An air cylinder turns a robot's wrist through 90 degrees, and this part links its piston rod to the wrist's gear, which has 42 teeth of module 1.5, is 22 mm wide and has its axis 36 mm in front of the rod's. Heights are from the gear's axis: with the rod out, its end face, with an M10 thread 16 mm deep, stands at +21 mm; it then rises 49.5 mm, and the cylinder's own face is at +72 mm. A reamed 25 mm bore in line with the rod guides the part, the cylinder pushes with 1,160 N and pulls with 1,040 N, the gear is greased, and 150 are needed a year.

Guide and rack can be one piece: a round bar that slides in the bore, with teeth on one side. I turn it from C45 together with its stud, mill the flat and cut the teeth.

The body is 24.94 mm across, 0.06 mm under the bore. The gear's pitch radius is 31.5 mm, so the rack's pitch line lies 36 - 31.5 = 4.5 mm off the axis and the flat at 6 mm. That leaves teeth 21.9 mm wide, nearly the gear's full width.

The body runs from +21 to -57 mm. Raised, its top stops 1.5 mm short of the cylinder, and its lower end is still 7.5 mm below the gear's axis, where contact needs about 4 mm. Sixteen gaps cover the travel.

The M10 stud is 14 mm long, so it cannot bottom in the rod. Its 7.6 mm undercut lets the shoulder seat, and carries the pull at 1,040 / 45 = 23 MPa.

CAD program (FreeCAD, mm):

```python
"""Wrist rack."""

import math
import FreeCAD as App
import Part
from FreeCAD import Vector

WRIST_MODULE = 1.5
BACKLASH = 0.1
WRIST_RACK_D, WRIST_RACK_LINE, WRIST_RACK_SPAN, WRIST_RACK_GAPS, WRIST_STUD = 25, 4.5, (-57, 21), (-12, 3), 14
RACK_PLAY = 0.06


def outline(corners):
    """A face through corners."""
    return Part.Face(Part.makePolygon(corners + corners[:1]))


def turned(corners):
    """An outline of (radius, z) revolved about z."""
    return outline([Vector(x, 0, z) for x, z in corners]).revolve(Vector(0, 0, 0), Vector(0, 0, 1), 360)


def rack_gap(module, at, backlash=BACKLASH):
    """One gap of a 20 degree rack, as (along, height above the pitch line)."""
    half, slope = (math.pi * module / 2 + backlash) / 2, math.tan(math.radians(20))
    return [(at + side * (half + h * slope), h) for side, h in ((-1, module), (-1, -1.25 * module), (1, -1.25 * module), (1, module))]


(low, high), r = WRIST_RACK_SPAN, (WRIST_RACK_D - RACK_PLAY) / 2
part = turned([(0, low), (r - 0.5, low), (r, low + 0.5), (r, high - 0.5), (r - 0.5, high), (3.8, high), (3.8, high + 3), (5, high + 3),
               (5, high + WRIST_STUD - 1), (4, high + WRIST_STUD), (0, high + WRIST_STUD)])  # M10 stud for the piston rod

gaps = []
for k in range(WRIST_RACK_GAPS[0], WRIST_RACK_GAPS[1] + 1):
    corners = [Vector(-r, -WRIST_RACK_LINE - h, z) for z, h in rack_gap(WRIST_MODULE, k * math.pi * WRIST_MODULE)]
    gaps.append(outline(corners).extrude(Vector(2 * r, 0, 0)))
part = part.cut(gaps)

part = part.cut(Part.makeBox(WRIST_RACK_D, WRIST_RACK_D - WRIST_RACK_LINE - WRIST_MODULE, high - low,
                             Vector(-WRIST_RACK_D / 2, -WRIST_RACK_D, low)))

result = part.removeSplitter()
Part.show(result)
```
